Behind the rear wall of a robot's cabinet lie breaker, fuses and safety relay. A removable door gives access to them and lets the cooling air through.

- Datum: the centre of the wall's opening, seen from outside.
- Opening: 600 x 380 mm, corner radius 10, in 1.5 mm steel sheet.
- M5 threads in the wall at x = ±312.5, y = ±150. Their screws have heads 9.4 mm across.
- One person removes the door with a hex key, and no screw may get lost.
- The cabinet's fan has an open ring 114 mm outside and 40 mm inside. The door must not choke it.
- Fingers must not reach the wiring.
- An earth wire with an M4 screw is fixed at (200, -130).
- No load but its own weight and handling; indoors. 40 a year.

No screw gets lost if none has to come out. The door hangs on four keyholes: ease the screws, lift it 12 mm, and the heads pass the 11 mm holes. Its weight keeps the screws at the closed end of their slots.

It is a flat 3 mm sheet of 5052 aluminium, 650 x 430 mm, cut by laser and powder coated. It weighs about 2.1 kg, an easy lift for one person. The 25 mm overlap holds each keyhole with 7 mm of metal on both sides, so none opens into the cabinet.

Air passes 36 slots of 100 x 4 mm, 143 cm² in all. The fan's ring has π/4 x (11.4² - 4²) = 90 cm², so the door does not throttle it. At 4 mm the slots are too narrow for a finger.

A 4.5 mm hole takes the earth screw, below and beside the slots. Powder coat insulates, so a patch 12 mm across is masked round this hole on the inner face before coating: the earth wire must meet bare metal, or a loose mains wire could make the door live. The mask has no shape, so a comment at the hole in the program gives its size and face.

The part in CadQuery (millimetres):

```python
"""Hatch. It hangs on keyholes: with its four screws eased it lifts off, and breaker, fuses and relay lie just behind it."""

import cadquery as cq

HATCH, HATCH_T, HATCH_Z, HATCH_LAP, HATCH_VENTS = (600, 380), 3, 330, 25, (100, 4, 9, 12)  # the opening in the rear skin, and the slots that let the fan's air out
HATCH_EARTH_AT = (200, 200)
THREADS = {2.5: (0.45, 2.7, 4.5), 3: (0.5, 3.4, 5.5), 4: (0.7, 4.5, 7), 5: (0.8, 5.5, 8.5), 6: (1, 6.6, 10), 8: (1.25, 9, 13), 10: (1.5, 11, 16), 12: (1.75, 13.5, 18)}

hatch_screws = [(x * (HATCH[0] + HATCH_LAP) / 2, y * (HATCH[1] / 2 - 40)) for x in (-1, 1) for y in (-1, 1)]

long, wide, pitch, rows = HATCH_VENTS
hatch = (
    cq.Workplane("XY")
    .box(HATCH[0] + 2 * HATCH_LAP, HATCH[1] + 2 * HATCH_LAP, HATCH_T, centered=(True, True, False))
    .edges("|Z")
    .fillet(10)
    .faces(">Z")
    .workplane(origin=(0, 0, 0))
    .pushPoints([(x, y - 6) for x, y in hatch_screws])
    .slot2D(12 + THREADS[5][1], THREADS[5][1], 90)
    .cutThruAll()
    .pushPoints([(x, y - 12) for x, y in hatch_screws])
    .circle(5.5)
    .cutThruAll()
    .rarray(long + 20, pitch, 3, rows)
    .slot2D(long, wide)
    .cutThruAll()
    # The earth screw's hole: before coating, a patch 12 across is masked round it on the inner face, z = 0
    .pushPoints([(HATCH_EARTH_AT[0], HATCH_EARTH_AT[1] - HATCH_Z)])
    .hole(THREADS[4][1])
)

result = hatch
```
